Riggers sometimes move a 39.9 t stamping press in one piece. They hang it by its four upright tie rods, and each rod needs a lifting point on its end. Heights count from the face that this part sits on.

- The seat is the flat top of a ring, 190 mm in diameter.
- The rod is threaded M110 × 6 and stands 75 mm out of the seat. The part must tighten against the seat, not against the rod's end.
- The riggers' clevis has a 55 mm pin and cheeks 95 mm apart, which reach 50 mm below the pin's centre. Its bridge clears 120 mm round that centre, and it may lean while the slings tighten.
- The pull is upright, from a spreader frame. Reckon with two of the four points carrying everything.
- It stays on the press, indoors.
- Yearly need: 80.

Two points carrying 39.9 t means 39,900 × 9.81 / 2 = 196 kN on each. I make the cap in one piece from C45: a threaded foot with a flat ear above it.

The foot is 190 mm in diameter, like its seat. Its threaded hole is 85 mm deep for 75 mm of rod, so the cap always seats on the ring. The last 15 mm are undercut to let the threading tool run out.

The ear is 90 mm thick and goes between the clevis's cheeks. Its 56 mm eye sits 60 mm above the shoulders, which clears the cheeks' ends. The pin bears with 196,000 / (55 × 90) = 40 MPa. A 16 mm radius at the ear's foot avoids a notch where the load passes into the body.

The top is rounded and stays within 114 mm of the eye's centre, so a leaning clevis passes over it. Square corners would catch its bridge.

The body is turned and threaded, then the ear is milled from both sides and the cap painted.

The part in build123d (millimetres):

```python
"""Lifting cap."""

import math
from build123d import *

SIDES = (-1, 1)
TIE_D = 110
TIE_PITCH = 6
NUT_D = 190
CAP_H = 280
CAP_SHOULDER = 105
CAP_EAR = 90
CAP_EYE_D = 56
CAP_EYE_Z = 165
CAP_THREAD = 85
CAP_FILLET = 16
CUT = Mode.SUBTRACT
UP = (0, 0, 1)
RIGHT = (1, 0, 0)
REAR = (0, 1, 0)
ON_BASE = (Align.CENTER, Align.CENTER, Align.MIN)
SKETCH_PLANES = {"X": (Plane.YZ, RIGHT), "Y": (Plane.XZ, REAR), "Z": (Plane.XY, UP)}


def both(half):
    return -half, half


def extent(span):
    return span[1] - span[0]


def facing(point, out):
    """A place whose z points out of a face; on an upright face its y points up."""
    across = Vector(UP).cross(Vector(out))
    return Location(Plane(point, x_dir=across if across.length else RIGHT, z_dir=out))


def outline(corners):
    """A sketch through corners (u, v), or (u, v, radius) where they are rounded."""
    with BuildSketch(mode=Mode.PRIVATE) as sketch:
        with BuildLine():
            Polyline(*[c[:2] for c in corners], close=True)
        make_face()
        for u, v, radius in (c for c in corners if len(c) > 2 and c[2]):
            fillet(sketch.vertices().sort_by_distance((u, v, 0))[0], radius)
    return sketch.sketch


def band(circles):
    """A sketch of arcs and tangents round circles (u, v, radius), given anticlockwise."""
    def rim(circle, angle):
        return circle[0] + circle[2] * math.cos(angle), circle[1] + circle[2] * math.sin(angle)

    pairs = list(zip(circles, circles[1:] + circles[:1]))
    normals = [math.atan2(b[1] - a[1], b[0] - a[0]) - math.acos((a[2] - b[2]) / math.dist(a[:2], b[:2])) for a, b in pairs]
    with BuildSketch(mode=Mode.PRIVATE) as sketch:
        with BuildLine():
            for (a, b), here, onward in zip(pairs, normals, normals[1:] + normals[:1]):
                Line(rim(a, here), rim(b, here))
                ThreePointArc(rim(b, here), rim(b, here + (onward - here) % math.tau / 2), rim(b, onward))
        make_face()
    return sketch.sketch


def prism(axis, section, span, mode=Mode.ADD):
    """Extrudes corners or a sketch over a span of an axis; X takes (y, z), Y (x, z) and Z (x, y)."""
    plane, way = SKETCH_PLANES[axis]
    sketch = outline(section) if isinstance(section, list) else section
    extrude(Pos(Vector(way) * min(span)) * (plane * sketch), amount=abs(extent(span)), dir=way, mode=mode)


def rod(axis, d, span, *centres, mode=Mode.ADD):
    """Cylinders over a span of an axis, with centres given as for prism."""
    plane, way = SKETCH_PLANES[axis]
    with Locations(*[facing(plane.from_local_coords(c[:2]) + Vector(way) * min(span), way) for c in centres or [(0, 0)]]):
        Cylinder(d / 2, abs(extent(span)), align=ON_BASE, mode=mode)


def bore(axis, d, span, *centres):
    rod(axis, d, span, *centres, mode=CUT)


def turned(corners, mode=Mode.ADD):
    """Revolves corners (diameter, z) or (diameter, z, radius) about Z."""
    revolve(Plane.XZ * outline([(c[0] / 2, *c[1:]) for c in corners]), Axis.Z, mode=mode)


def sleeve(outside, inside, z, lead=0):
    """A ring or, with no bore, a pin, whose outer edges have a lead-in."""
    rim = [(outside - 2 * lead, z[0]), (outside, z[0] + lead), (outside, z[1] - lead), (outside - 2 * lead, z[1])] if lead else [(outside, z[0]), (outside, z[1])]
    turned([(inside, z[0]), *rim, (inside, z[1])])


def undercut(d, pitch, end_z, toward):
    """Diameter and span of the groove in which an inside thread ends."""
    return d + 1, sorted((end_z, end_z + toward * 2.5 * pitch))


CAP_ROUND = (CAP_H - NUT_D / 2 - 2, NUT_D / 2 + 1)  # height of its centre, radius

with BuildPart() as cap:
    sleeve(NUT_D, 0, (0, CAP_H), 3)
    prism("Y", band([(0, 0, CAP_ROUND[1]), (0, *CAP_ROUND)]), both(NUT_D), Mode.INTERSECT)
    for side in SIDES:
        cheek = [(CAP_EAR / 2, CAP_H), (CAP_EAR / 2, CAP_SHOULDER, CAP_FILLET), (NUT_D, CAP_SHOULDER), (NUT_D, CAP_H)]
        prism("X", [(side * y, *rest) for y, *rest in cheek], both(NUT_D), CUT)
    bore("Y", CAP_EYE_D, both(CAP_EAR / 2), (0, CAP_EYE_Z))
    bore("Z", TIE_D, (0, CAP_THREAD))
    bore("Z", *undercut(TIE_D, TIE_PITCH, CAP_THREAD, -1))

result = cap.part
```
